- Closes a sheet-steel electrical cabinet on a dock vehicle against dust, and carries its controls.
- Datum: the cabinet's lower corner on the hinge side. Its front is 660 wide and 1,280 high.
- Lift-off hinges are welded on beside the hinge edge, at heights 202 and 1,082.
- Gasket: 14 wide and 22 high when free, stuck inside the door. It meets a 26 wide flange round the opening and has to be squeezed by 3.
- The door hangs with its rim 1 clear of the cabinet.
- Welded inside its skin: an upright tube 40 x 20 x 2, 545 from the hinge edge and from 80 to 1,200 high, which carries the latch's pull to the free corners; and an earthing boss at 175, 542.
- Six 22 mm operators, 73 from the hinge edge, at heights 642 to 1,142 in steps of 100.
- Latch, also for a 22 mm hole: 590 from the hinge edge, 692 high. One spare place at 295, 1,232.
- 150 a year.

This is a shallow tray of 2 mm DC01, a soft sheet that bends cleanly. Laser cutting and a press brake suit 150 a year without tools of its own.

The gasket sets the depth. Squeezed by 3 it is 19 high; the 1 mm gap takes one, which leaves 18 inside, or 20 with the skin. The turned-in rim stiffens the edges and shields the gasket from knocks.

The tray is as wide as the cabinet, 660, and 1,272 high, which is 4 mm short of it at top and bottom. The four flanges stop short of each other at the corners, so none blocks the next bend.

Eight holes of 22.5 mm take the operators, the latch and the spare place. One diameter serves them all, and they are cut with the blank.

The model, in CadQuery:

```python
"""Cabinet door. The origin is the middle of its width and height, in the plane of its rim; x looks toward the hinges, y out of the front, z up.
The brief's datum lies at x = 330, y = -1, z = -640. The constants for cabinet and holes are places on the vehicle, with heights above the floor."""

import cadquery as cq

DECK = 550                                   # top of the chassis above the floor
REAR_DECK_T = 8
CABINET = (-235, 425, 1530, 1810, DECK + REAR_DECK_T, 1838)
SKIN = 2
DOOR_DEPTH = 20
CONTROLS_X = 352
CONTROLS_Z = (1700, 1600, 1500, 1400, 1300, 1200)
HANDLE_AT = (-165, 1250)
BLANK_AT = (130, 1790)


def folded(width, length, t, r):
    """A sheet with both sides bent back, along z: width is over the outside, r is the inside radius."""
    outside = (
        cq.Workplane("XY")
        .box(width, DOOR_DEPTH, length, centered=(True, False, True))
        .edges("|Z and >Y").fillet(r + t)
    )
    inside = (
        cq.Workplane("XY")
        .box(width - 2 * t, DOOR_DEPTH - t, length, centered=(True, False, True))
        .edges("|Z and >Y").fillet(r)
    )
    return outside.cut(inside)


CASE_W, CASE_D, CASE_H = (b - a for a, b in zip(CABINET[::2], CABINET[1::2]))
DOOR_X, DOOR_Z = (CABINET[0] + CABINET[1]) / 2, CABINET[4] + CASE_H / 2
CONTROLS = [(CONTROLS_X, z) for z in CONTROLS_Z]

half, high = CASE_W / 2 - SKIN, CASE_H / 2 - 4 - SKIN
sides = folded(2 * (half + SKIN), 2 * (high - 4), SKIN, 2.5)
ends = folded(2 * (high + SKIN), 2 * (half - 4), SKIN, 2.5).rotate((0, 0, 0), (0, 1, 0), 90)

result = (
    sides.union(ends)
    .copyWorkplane(cq.Workplane("XZ", origin=(0, DOOR_DEPTH, 0)))
    .pushPoints([(x - DOOR_X, z - DOOR_Z) for x, z in CONTROLS + [HANDLE_AT, BLANK_AT]])
    .circle(22.5 / 2)
    .cutBlind(SKIN)
)
```
